- Carries a robot's wheel on the outside of a gearbox and the last gear on the inside.
- Datum: the gearbox's front face, outward positive.
- Wheel hubs need a 4 mm shaft, 3.5 mm across a flat 8 mm long, with the tip at +12 mm.
- It runs in a bronze bore of 4.00 mm, from -5.4 to +1.8 mm.
- The gear's bore is 3.5 mm, left soft in a case-hardened gear, from -8.6 to -5.7 mm. The gear goes on from the inner end and must not slip.
- A 0.4 mm crescent ring for a 3.2 mm groove bears on a face at +1.8 mm and stops inward pushes, with 0.1 mm of play.
- The gear's outer face, at -4.9 mm, stops outward pulls: it bears through a 0.2 mm thrust washer on the gearbox's front plate, at -4.5 mm, with 0.1 mm of play on each side of the washer.
- Loads: 1.17 N m in a stall, 10 N from the wheel, 100 N push or pull by hand. 350 rpm. Handled, and used indoors.

Torque enters at the gear and leaves at the flat, so it all passes the ring groove. At 3.2 mm that section sees 16 × 1.17 / (π × 0.0032³) = 182 MPa, which hardened 420 stainless carries easily. It also resists rust from handling and wears well in bronze.

The shaft is turned from bar, 20.6 mm long. The running part is ground to 3.97 mm, which leaves 0.03 mm of play in the bushing. The inner 2.9 mm is a knurled seat, 3.56 mm over its crests. That is 0.06 mm over the gear's bore, so the hard crests bite into the soft steel and hold the torque without a key. A lead-in of 0.2 mm starts the press. The same bite must hold the 100 N pull, which draws the shaft back out of the gear, away from its shoulder. How much it holds depends on the knurl's form and is still to be tested: the first pressed pairs must bear 100 N in that direction without moving.

The groove is 0.5 mm wide for a 0.4 mm ring and starts 10.4 mm from the inner end. The flat is milled 8 mm back from the tip, and the tip has a 0.2 mm chamfer to lead the hub on.

The model, in FreeCAD:

```python
"""Output shaft. z = 0 is its inner end, with the knurled seat of the gear; the flat faces +x."""

import FreeCAD as App
import Part
from FreeCAD import Vector

KNURL = 0.06  # interference of a knurl's crests
PLAY = 0.03  # clearance of a running or locating fit between cut faces, on the diameter
END_PLAY = 0.1  # between the retaining ring and the face it bears on
LEAD_IN = 0.2
PLATE_T = 4.5
SLEEVE_L = 12
BOX_L = 2 * PLATE_T + SLEEVE_L
REAR_FLOOR = 3.7  # the rear plate is dished, and the first wheel runs in the dish
FACES = (1, 1, 1.6, 2.4, 3.7)  # the wheels' widths grow with their torque
WHEEL_GAPS = (0.6, 0.7, 0.6, 0.5)  # 0.2 of each is left when the wheels float and tilt toward each other
GEAR_FLOAT = 0.1  # clearance behind the first wheel
PAD_H = 0.2
WHEEL_Z = [REAR_FLOOR + PAD_H + GEAR_FLOAT + sum(FACES[:k]) + sum(WHEEL_GAPS[:k]) for k in range(len(FACES))]
SHAFT_D = 4
SHAFT_OUT = 12
ACROSS_FLAT = 3.5
FLAT_L = 8
SHAFT_CHAMFER = 0.2
GEAR_BORE = 3.5
GEAR_RECESS_DEPTH = 0.8
GEAR_SEAT_L = FACES[4] - GEAR_RECESS_DEPTH
KNURL_D = GEAR_BORE + KNURL
BUSHING_OUT = 2.5
MOUTH_DEPTH = 0.7
GROOVE_D = 3.2
GROOVE_W = 0.5  # the narrowest blade
SHAFT_Z = WHEEL_Z[4]
SHAFT_L = BOX_L + SHAFT_OUT - SHAFT_Z
RING_Z = BOX_L + BUSHING_OUT - MOUTH_DEPTH + END_PLAY


def half_section(*corners):
    """The half section of a round piece, from corners (radius, z)."""
    points = [Vector(x, 0, z) for x, z in corners]
    return Part.Face(Part.makePolygon(points + points[:1]))


r, seat, groove = (SHAFT_D - PLAY) / 2, KNURL_D / 2, RING_Z - END_PLAY - SHAFT_Z
shaft = half_section((0, 0), (seat - LEAD_IN, 0), (seat, LEAD_IN), (seat, GEAR_SEAT_L), (r, GEAR_SEAT_L),
                     (r, groove), (GROOVE_D / 2, groove), (GROOVE_D / 2, groove + GROOVE_W), (r, groove + GROOVE_W),
                     (r, SHAFT_L - SHAFT_CHAMFER), (r - SHAFT_CHAMFER, SHAFT_L), (0, SHAFT_L))
shaft = shaft.revolve(Vector(0, 0, 0), Vector(0, 0, 1), 360)
shaft = shaft.cut(Part.makeBox(SHAFT_D, SHAFT_D, FLAT_L, Vector(ACROSS_FLAT - r, -SHAFT_D / 2, SHAFT_L - FLAT_L)))

result = shaft
Part.show(result)
```
